Each motor has two round cables, 3.6 mm in diameter, that leave through slots in thin walls. Each needs a piece that fills the slot, protects the cable from its edges and keeps a pull away from the solder joints and plugs inside.

- Wall: 1.5 mm thick, one flat, the other curved to 19 mm radius.
- Slot: 5 mm wide, round at its closed end, and open at the wall's edge, 6.8 mm from the round end's centre. Its sides spread by 3° each toward the opening.
- The wall is pushed over this piece from the slot's open side, with the cable already threaded.
- Behind the wall there is room for 8.4 mm of width and 1.25 mm of depth.
- Outside, up to 10 mm may stand out. A 2.5 mm cable tie grips the cable there.
- Indoors, 6,000 a year.

The piece has to squeeze onto a cable under a tie, so it must be soft. TPE does that, and it is injection moulded like any plastic.

A groove of 1.6 mm takes the 1.5 mm wall. In the groove the section copies the slot: round at the top, with a leg that widens by 3° a side and shuts the opening. A flange 1 mm thick covers the slot's edges outside. Inside, a round collar of 8 x 1.2 mm can't pass the 5 mm slot, so a pull on the cable ends at the wall. The groove's faces are straight, so only the flat wall lies in it freely. At the collar's edges, 4 mm from the middle, the inside of the curved wall lies 17.5 - √(17.5² - 4²) = 0.46 mm further in. Less the groove's 0.1 mm of play, the collar has to bend inward there by about 0.4 mm, which soft TPE does; the flange stands up to 0.4 mm off that wall at its sides.

The tie needs something to grip, so a snout of 5.4 mm diameter stands out 8 mm. Its 0.9 mm wall is thin enough to be pressed onto the jacket. The bore is 3.6 mm at the snout's tip and widens inward by 0.6° a side, so the mould's pin draws out and the cable threads in easily.

The part in FreeCAD (millimetres):

```python
"""Cable bushing. Z is the cable's way out, and z = 0 the outside of the wall; the leg, toward -Y, shuts the slot."""

import math
import FreeCAD as App
import Part
from FreeCAD import Vector

SHUT_OFF = 3  # the lean of the slot's sides, in degrees, which the leg copies
COVER_DRAFT = 0.6
CABLE_D = 3.6
EXIT_W = 5
EXIT_DEPTH = 6.8
BUSHING_GROOVE, BUSHING_COLLAR, BUSHING_FLANGE = 1.6, (8, 1.2), (7, 1)  # the collar lies behind the wall
SNOUT_D = 5.4
SNOUT_LENGTH = 8


def slope(angle):
    return math.tan(math.radians(angle))


def polar(r, angle):
    return r * math.cos(math.radians(angle)), r * math.sin(math.radians(angle))


def exit_outline(z, width=EXIT_W):
    """A slot for a cable bushing: round about the Z axis, and open toward -Y."""
    side, rise = polar(width / 2, SHUT_OFF)
    mouth = side + (rise + EXIT_DEPTH) * slope(SHUT_OFF)
    right, left = Vector(side, rise, z), Vector(-side, rise, z)
    arc = Part.Arc(right, Vector(0, width / 2, z), left).toShape()
    leg = Part.makePolygon([left, Vector(-mouth, -EXIT_DEPTH, z), Vector(mouth, -EXIT_DEPTH, z), right])
    return Part.Face(Part.Wire([arc] + leg.Edges))


(collar, collar_t), (flange, flange_t), bore = BUSHING_COLLAR, BUSHING_FLANGE, CABLE_D / 2
inner, lean = -BUSHING_GROOVE - collar_t, slope(COVER_DRAFT)

bushing = exit_outline(-BUSHING_GROOVE).extrude(Vector(0, 0, BUSHING_GROOVE))
bushing = bushing.multiFuse([
    exit_outline(0, flange).extrude(Vector(0, 0, flange_t)),
    Part.makeCylinder(collar / 2, collar_t, Vector(0, 0, inner)),
    Part.makeCylinder(SNOUT_D / 2, SNOUT_LENGTH),
]).removeSplitter()
bushing = bushing.cut(
    Part.makeCone(bore + (SNOUT_LENGTH - inner) * lean, bore, SNOUT_LENGTH - inner, Vector(0, 0, inner))
)

result = bushing.removeSplitter()
Part.show(result)
```
